A link's eye is open on one side so that its ball can be put in. This piece closes it for good.

- Datum: the ball's centre, on the eye's axis.
- Ball: 6.4 mm, with a 4.6 mm neck that tips up to 16° out of the axis.
- Eye: nylon, 11.4 mm outside, bored 8.82 mm from the datum to its face at 2.5 mm. Nothing may stand out beyond that face.
- Load along the axis: about 4 N when the car stands across a steep slope, plus knocks. Across the axis it shares 22 N with the eye.
- No grease after assembly; wet and gritty.
- It must go in within a few seconds.
- 1.3 million a year.

No screw or clip fits in 2.5 mm of depth, so the keeper is a plain ring that holds by its press fit. It measures 9 mm in a bore of 8.82 mm, with a tapered lead of 0.4 mm to start it straight. Moulded PA6 gives enough to go in without splitting the eye, and runs dry on the ball.

Inside, a narrow spherical band of 6.6 mm matches the ball and leaves it 0.1 mm of play all round, as long as the ring is loose. The band closes in to 6.1 mm, smaller than the ball, and so stops it from leaving along the axis. Beyond it the hole opens as a cone, which lets the neck tip by 16°.

The press fit takes up part of this play. It is 0.09 mm on the radius, and ring and eye are about equally stiff, so the band closes in by 0.04 mm or more and leaves 0.06 mm of play at best. A band of 6.5 mm would leave 0.01 mm at best, and the ring could pinch the ball.

The ring is 2.5 mm thick and ends flush with the eye. Its hold against knocks along the axis is to be tested on samples.

CAD program (OpenSCAD, mm):

```openscad
// Ball keeper. The other half of an eye's seat, pressed in behind the ball

$fn = 96;

BALL_D = 6.4;
EYE_T = 5;
KEEPER_D = 9;
SEAT_PLAY = 0.1;  // all round the ball while the ring is loose; the press fit takes 0.04 or more of it

eps = 0.01;

function polar(r, degrees) = [r * cos(degrees), r * sin(degrees)];

// Half of the room for a ball: a narrow spherical seat, and the cone in which the ball's neck tilts.
module half_seat() {
    r = BALL_D / 2 + SEAT_PLAY;
    seat = [for (angle = [0:2:22]) polar(r, angle)];
    cone = [[3.7, EYE_T / 2 + 0.2], [3.7, 5], [0, 5]];
    rotate_extrude()
        polygon(concat([[0, -eps], [r, -eps]], seat, cone));
}

module keeper() {
    difference() {
        rotate_extrude()
            polygon([
                [0, 0],
                [KEEPER_D / 2 - 0.3, 0],
                [KEEPER_D / 2, 0.4],
                [KEEPER_D / 2, EYE_T / 2],
                [0, EYE_T / 2]
            ]);
        half_seat();
    }
}

keeper();
```
